- A floating ring that keeps nitrogen and hydraulic oil apart in a robot's gas-over-oil cylinder.
- It slides in the ring-shaped room between a steel jacket, bore Ø125, and a steel liner, outside Ø80, both ground. The room is 292 mm long, and any length the ring takes is lost to gas.
- Travel about 80 mm, at every swing of the arm, three shifts a day.
- Up to 195 bar on both sides; the difference is only the seals' friction.
- Standard seals: 117 × 125 × 7 and 80 × 88 × 7, one pair toward the gas and one toward the oil. Guide strip: 10 × 1.5.
- One per cylinder, 900 a year.

With equal pressure on both sides strength hardly matters; sealing and free sliding do. The ring is 46 mm long, just enough for two seal grooves outside, two inside and a guide strip between the outer ones.

Its outside is 124.6 mm and its bore 80.4, so there is 0.2 mm of air all round. The strip's groove is 1.3 mm deep, so the strip stands 0.2 mm proud and carries the ring, and iron doesn't rub on the ground steel.

I use cast iron, which turns cleanly and runs tolerably on steel if the strip wears. Outside, bore and all grooves are turned in one set-up, which keeps the inner and outer seals concentric. Between opposite seal grooves 14.5 mm of metal remains. The ends have 1 mm chamfers.

The model, in CadQuery:

```python
"""Separator."""

import cadquery as cq

JACKET_BORE = 125
LINER_D = 80


def sleeve(d, bore, z0, z1, c=0.5):
    """The profile of a ring with lead-in chamfers."""
    r, b = d / 2, bore / 2
    return [(r - c, z0), (r, z0 + c), (r, z1 - c), (r - c, z1), (b + c, z1), (b, z1 - c), (b, z0 + c), (b + c, z0)]


def groove(r, z, wide, deep, way=1):
    """A groove from z upward in a profile: way 1 on a shaft, going up; -1 in a bore, going down."""
    return [(r, z), (r - way * deep, z), (r - way * deep, z + wide), (r, z + wide)][::way]


SEPARATOR_AT = 322
SEPARATOR_L = 46
BAND_W = 10
BAND_T = 1.5
GUIDED_PLAY = 0.4
SEAL_W = 7
OUTER_SEAL_BORE, INNER_SEAL_OUTSIDE = JACKET_BORE - 8, 88
SEAL_AT = SEPARATOR_AT + 6
OIL_SIDE, SEPARATOR_BAND = SEPARATOR_AT + SEPARATOR_L - 6 - SEAL_W, SEPARATOR_AT + (SEPARATOR_L - BAND_W) / 2

SEPARATOR_R, SEPARATOR_BORE = (JACKET_BORE - GUIDED_PLAY) / 2, LINER_D + GUIDED_PLAY
OUTER_DEPTH = SEPARATOR_R - OUTER_SEAL_BORE / 2
INNER_DEPTH = (INNER_SEAL_OUTSIDE - SEPARATOR_BORE) / 2
SEPARATOR_RING = sleeve(2 * SEPARATOR_R, SEPARATOR_BORE, SEPARATOR_AT, SEPARATOR_AT + SEPARATOR_L, 1)
SEPARATOR_PROFILE = [
    *SEPARATOR_RING[:2],
    *groove(SEPARATOR_R, SEAL_AT, SEAL_W, OUTER_DEPTH),
    *groove(SEPARATOR_R, SEPARATOR_BAND, BAND_W, BAND_T - GUIDED_PLAY / 2),
    *groove(SEPARATOR_R, OIL_SIDE, SEAL_W, OUTER_DEPTH),
    *SEPARATOR_RING[2:6],
    *groove(SEPARATOR_BORE / 2, OIL_SIDE, SEAL_W, INNER_DEPTH, -1),
    *groove(SEPARATOR_BORE / 2, SEAL_AT, SEAL_W, INNER_DEPTH, -1),
    *SEPARATOR_RING[6:],
]

result = cq.Workplane("XZ").polyline(SEPARATOR_PROFILE).close().revolve(360, (0, 0, 0), (0, 1, 0))
```
